One of four press columns, which also brings cables down into the cabinet. Heights count from the lower plate's top face.

- Lower plate: bore 60.5, on which the column rests by a shoulder. An M60 x 3 nut sits from 46 to 86 below.
- Lower platen: 85 mm bushes run from 360 to 670.
- Bed: bore 74, from 705 to 783.5; an M72 x 1.5 collar clamps it from 785 to 833.
- Upper platen: 70 mm bushes run from 907 to 1164.
- Crown: bore 60.5, from 1228.5 to 1308.5, resting on a shoulder; M60 x 3 nuts above it reach 1374.5.

Pull: 153 kN a stroke, two million strokes a year; the crown is clamped with 190 kN. Four cables, of 6.2, 6, 3.5 and 3.5 mm, enter at the top through a head with an M40 x 1.5 stud, 12 mm long. They leave sideways between 100 and 340. Corrosive dust. 60 a year.

Bushes slide on two lengths of this column and plates clamp on three, so it is a turned C45 shaft, chromed and ground, 1461 mm long. Diameters step down from 85 at the lower platen to 74 in the bed, 70 above it and 60.5 in the crown. Bed and crown can therefore be lowered from the top onto their shoulders.

The cables need a way through. A 20 mm bore, gun-drilled 1150 mm from the top, takes all four. The weakest section is then the thread's relief, 55.5 mm across: 190,000 N / 2105 mm² = 90 MPa.

The cables leave by a slot 110 mm high and 27 mm wide, centred 225 mm above the lower plate, below the lower bushes' travel. It is tall so that stiff cables can bend out gently. It cuts the 85 mm part to about 4200 mm², still twice the relief's area.

The top is threaded M40 x 1.5 for the cable head, and tapers into the bore so that cables don't catch.

The model, in CadQuery:

```python
"""Cable column. Carries the cables of the control box and the sensors down into the cabinet.

The solid stands on z = 0, its lower end, which lies 86 below the lower plate's top face.
The heights among the constants count from the floor, 195 below that face.
"""

import cadquery as cq

RUN_PLAY = 0.06
SEAT_PLAY = 0.05
ROOT_R = 1
DECK_Z = 900
SKIN = 1.5
TABLE_Z = 980
ROOF_Z = 1505
CROWN_T = 80
CROWN_TOP = ROOF_Z - SKIN
CROWN_Z = CROWN_TOP - CROWN_T
BASE_PLATE_Z = 120
BASE_PLATE_T = 75
NUT_POCKET_H = 35
BASE_PLATE_TOP, BOTTOM_NUT_Z = BASE_PLATE_Z + BASE_PLATE_T, BASE_PLATE_Z + NUT_POCKET_H
COLUMN_D, COLUMN_LOW_D, COLUMN_SEAT_D, COLUMN_BED_D = 70, 85, 60.5, 74
END_THREAD, BED_THREAD = (60, 3), (72, 1.5)  # the collars' core, 70.4, passes over the guide
COLLAR_H = 48
BOTTOM_NUT_H = 40
THRUST_WASHER_T = 5
JACK_GAP = 1
SHOULDER_BREAK = 0.4
COLUMN_Z0, COLUMN_Z1, BED_THREAD_Z = BOTTOM_NUT_Z - THRUST_WASHER_T - JACK_GAP - BOTTOM_NUT_H, 1570, TABLE_Z + COLLAR_H + 10
CABLE_WAY_D = 20
COLUMN_PORT_Z = 420
CABLE_WINDOW = 110
COLUMN_MOUTH = 17
COLUMN_L = COLUMN_Z1 - COLUMN_Z0
COLUMN_SCREWS = [(END_THREAD, COLUMN_Z0, BOTTOM_NUT_Z + 14), (BED_THREAD, BED_THREAD_Z, TABLE_Z - 13), (END_THREAD, COLUMN_Z1, ROOF_Z - 14)]
HEAD_THREAD = (40, 1.5)


def drill(d, top, depth):
    """A blind hole down from top that ends in the drill's point."""
    return turned([(0, top), (d, top), (d, top - depth), (0, top - depth - 0.3 * d)])


def screw_end(thread, tip, shoulder):
    """The outline of an outside thread, from its chamfered tip to the end of its relief (DIN 76)."""
    (d, pitch), way = thread, 1 if shoulder > tip else -1
    neck = round(d - 1.5 * pitch, 1)
    slope, relief = way * (d - neck) / 2, shoulder - way * 2 * pitch
    return [(neck, tip), (d, tip + slope), (d, relief - slope), (neck, relief), (neck, shoulder)]


def screw_socket(thread, mouth, floor):
    """The outline of an inside thread, from its chamfered mouth to the end of its relief."""
    (d, pitch), way = thread, 1 if floor > mouth else -1
    relief = floor - way * 2 * pitch
    return [(d + 2, mouth), (d, mouth + way), (d, relief), (d + 0.5, relief), (d + 0.5, floor)]


def rims(part, *corners):
    """The circular edges about z at these (diameter, height) corners."""
    return part.edges("%CIRCLE").filter(
        lambda e: any(abs(2 * e.radius() - d) + (e.Center() - cq.Vector(0, 0, z)).Length < 0.001 for d, z in corners)
    )


def turned(profile, base=0):
    """Revolves (diameter, height) points about z; heights count from base."""
    points = [(d / 2, z - base) for d, z in profile]
    return cq.Workplane("XZ").polyline(points).close().revolve(360, (0, 0, 0), (0, 1, 0))


COLUMN_PORT = COLUMN_PORT_Z - COLUMN_Z0
WINDOW_W, WINDOW_FLOOR = CABLE_WAY_D + 7, -CABLE_WAY_D / 2 - 1


def column():
    seat, bed, low, high = COLUMN_SEAT_D - SEAT_PLAY, COLUMN_BED_D - SEAT_PLAY, COLUMN_LOW_D - RUN_PLAY, COLUMN_D - RUN_PLAY
    foot, middle, head = (screw_end(*screw) for screw in COLUMN_SCREWS)
    foot_z, middle_z, head_z = (z for _, _, z in COLUMN_SCREWS)
    part = turned([(0, COLUMN_Z0), *foot, (seat - 1.5, foot_z), (seat, foot_z + 4), (seat, BASE_PLATE_TOP), (low - 2, BASE_PLATE_TOP), (low, BASE_PLATE_TOP + 1),
                   (low, DECK_Z - 3), (low - 1.5, DECK_Z), (bed, DECK_Z), (bed, middle_z - 3), (bed - 2, middle_z), *middle[:1:-1], (BED_THREAD[0], BED_THREAD_Z - 1), (high, BED_THREAD_Z),
                   (high, CROWN_Z - 3), (high - 2 * SHOULDER_BREAK, CROWN_Z), (seat, CROWN_Z), (seat, head_z - 4), (seat - 1.5, head_z), *head[::-1], (0, COLUMN_Z1)], COLUMN_Z0)
    part = rims(part, *[(d, z - COLUMN_Z0) for d, z in ((seat, BASE_PLATE_TOP), (bed, DECK_Z), (seat, CROWN_Z))]).fillet(ROOT_R)
    for end, ((_, pitch), _, _) in zip((foot, middle, head), COLUMN_SCREWS):
        part = rims(part, *[(d, z - COLUMN_Z0) for d, z in end[-2:]]).fillet(pitch / 2)
    return part


floor = COLUMN_L - COLUMN_MOUTH
socket = turned([(0, COLUMN_L), *screw_socket(HEAD_THREAD, COLUMN_L, floor), (CABLE_WAY_D + 8, floor), (CABLE_WAY_D, floor - 7), (0, floor - 7)])
window = (
    cq.Workplane("YZ", origin=(WINDOW_FLOOR, 0, COLUMN_PORT))
    .slot2D(CABLE_WINDOW, WINDOW_W, 90)
    .extrude(COLUMN_LOW_D)
)

result = (
    column()
    .cut(drill(CABLE_WAY_D, COLUMN_L, COLUMN_Z1 - COLUMN_PORT_Z))
    .cut(socket)
    .cut(window)
)
```
